In a small robot arm the elbow servo rides at the lower end of the forearm. This part ties that servo to the forearm's tube and gives the joint its second pivot.

Datum: the servo's output axis (z), at the underside of its ears.
- Body of the servo: x = -30.3 to 10.1, y = ±10, z down to -26.7. Ears reach x = -37.4.
- M3 ear screws at x = -34.85 and 14.65, y = ±5.
- The tube runs along x at y = 0, z = -15. Its end face, 22 mm across, is at x = -45 and has four M3 threads on a 16 mm circle.
- The second pivot is a screw in line with the output; it needs an M3 thread in a face at z = -34.5.
- Bending of up to 0.47 N m about z, with the arm held level.
- Every gram loads the shoulder. Damp air.
- 20 a year.

Weight counts double on a forearm, so I use 2 mm 5052 aluminium, cut by laser and bent, with an anodised skin. One wall beside the servo, on the +y side, links everything else.

Two tabs bend from it under the ears. A rounded flange, 22 mm wide, bends in behind the servo; its 4.2 mm hole takes a pressed-in M3 standoff for the second pivot. Pivot and horn together hold the joint from both sides, so the servo's output isn't bent.

At the end the wall runs on and turns across the tube's face. This flange is 21 mm wide, nearly the tube's 22 mm, with four 3.4 mm holes and a 6 mm hole in the middle. It lies over 5 mm beyond the ears, which leaves room for the screw heads. Across two holes 14.2 mm of sheet remain, and 0.47 N m gives about 50 MPa, less than a third of the alloy's yield.

The model, in FreeCAD:

```python
"""Elbow cradle."""

import math
import FreeCAD as App
import Part
from FreeCAD import Vector

SIDES = (1, -1)
SHEET, BEND_R = 2, 2
CLEAR = {2.5: 2.7, 3: 3.4, 4: 4.5, 5: 5.5, 6: 6.6, 8: 8.4}  # clearance holes
STANDOFF_D = 4.2
SERVO_ENDS = (-30.3, 10.1)
SERVO_MID = sum(SERVO_ENDS) / 2
SERVO_HOLES = [(SERVO_MID + end * 49.5 / 2, side * 5) for end in SIDES for side in SIDES]
SERVO_WINDOW = SERVO_ENDS[1] - SERVO_ENDS[0] + 0.6
HUB_HOLE = 6
CRADLE_ENDS, CRADLE_WALL, CRADLE_TAB, CRADLE_BACK, CRADLE_HUB_Z, IDLER_R = (-39, 19), 15, 10, -34.5, -15, 11
LINK_END = 45
LINK_HUB_D = 22
LINK_PCD = 16


def polar(r, angle):
    return r * math.cos(math.radians(angle)), r * math.sin(math.radians(angle))


def hub_holes(pcd):
    return [polar(pcd / 2, 45 + 90 * k) for k in range(4)]


def rod(d, z0, z1, at=(0, 0)):
    return Part.makeCylinder(d / 2, abs(z1 - z0), Vector(*at, min(z0, z1)))


def bent_sheet(outside, inside, width):
    """A bent strip between the corners of its outside and its inside, extruded along width."""
    sheet = Part.Face(Part.makePolygon([*outside, *reversed(inside), outside[0]])).extrude(width)
    for corners, radius in ((outside, BEND_R + SHEET), (inside, BEND_R)):
        middles = [p + width * 0.5 for p in corners[1:-1]]
        bends = [e for e in sheet.Edges if any(e.CenterOfMass.distanceToPoint(m) < 0.01 for m in middles)]
        sheet = sheet.makeFillet(radius, bends)
    return sheet


def hub_pattern(x, z, pcd, depth):
    """Four M3 clearance holes round a middle one, through a sheet that lies within depth of the plane at x."""
    holes = [(HUB_HOLE, 0, 0)] + [(CLEAR[3], dy, dz) for dy, dz in hub_holes(pcd)]
    return [Part.makeCylinder(d / 2, 2 * depth, Vector(x - depth, dy, z + dz), Vector(1, 0, 0)) for d, dy, dz in holes]


def servo_cradle():
    """A channel round the servo: a wall at -y, two tabs under its ears and a flange for the idler."""
    x0, x1 = CRADLE_ENDS
    bend = SHEET + BEND_R + 1
    outer, inner = -CRADLE_WALL, SHEET - CRADLE_WALL
    flange_end = IDLER_R + 1
    cradle = bent_sheet(
        [Vector(x0, CRADLE_TAB, 0), Vector(x0, outer, 0),
         Vector(x0, outer, CRADLE_BACK), Vector(x0, flange_end, CRADLE_BACK)],
        [Vector(x0, CRADLE_TAB, -SHEET), Vector(x0, inner, -SHEET),
         Vector(x0, inner, CRADLE_BACK + SHEET), Vector(x0, flange_end, CRADLE_BACK + SHEET)],
        Vector(x1 - x0, 0, 0),
    )
    corners = [e for e in cradle.Edges
               if abs(e.CenterOfMass.y - CRADLE_TAB) < 0.1 and e.BoundBox.ZLength > SHEET / 2]
    cradle = cradle.makeFillet(2, corners)

    window = Part.makeBox(SERVO_WINDOW, 3 * CRADLE_WALL, 2 * bend,
                          Vector(SERVO_MID - SERVO_WINDOW / 2, -1.5 * CRADLE_WALL, -bend))
    cradle = cradle.cut(window)

    # the idler flange keeps a round end
    tongue = Part.makeBox(2 * IDLER_R, 2 * CRADLE_WALL, bend, Vector(-IDLER_R, -2 * CRADLE_WALL, CRADLE_BACK))
    tongue = tongue.fuse(rod(2 * IDLER_R, CRADLE_BACK, CRADLE_BACK + bend)).removeSplitter()
    waste = Part.makeBox(-3 * x0, 3 * CRADLE_WALL, bend, Vector(1.5 * x0, -1.5 * CRADLE_WALL, CRADLE_BACK))
    cradle = cradle.cut(waste.cut(tongue))
    cradle = cradle.cut(rod(STANDOFF_D, CRADLE_BACK, CRADLE_BACK + bend))

    for at in SERVO_HOLES:
        cradle = cradle.cut(rod(CLEAR[3], -SHEET, 0, at))
    return cradle.removeSplitter()


def make_wrist_cradle():
    outer, inner = -CRADLE_WALL, SHEET - CRADLE_WALL
    half = LINK_HUB_D / 2 - 0.5
    z0 = CRADLE_HUB_Z - half
    # the end flange takes the tube
    flange = bent_sheet(
        [Vector(CRADLE_ENDS[0], outer, z0), Vector(-LINK_END, outer, z0), Vector(-LINK_END, LINK_HUB_D / 2, z0)],
        [Vector(CRADLE_ENDS[0], inner, z0), Vector(SHEET - LINK_END, inner, z0),
         Vector(SHEET - LINK_END, LINK_HUB_D / 2, z0)],
        Vector(0, 0, 2 * half),
    )
    corners = [e for e in flange.Edges
               if abs(e.CenterOfMass.y - LINK_HUB_D / 2) < 0.1 and e.BoundBox.XLength > SHEET / 2]
    flange = flange.makeFillet(4, corners)
    cradle = servo_cradle().fuse(flange).removeSplitter()
    for hole in hub_pattern(-LINK_END, CRADLE_HUB_Z, LINK_PCD, SHEET + 1):
        cradle = cradle.cut(hole)
    return cradle


result = make_wrist_cradle().mirror(Vector(0, 0, 0), Vector(0, 1, 0))
Part.show(result)
```
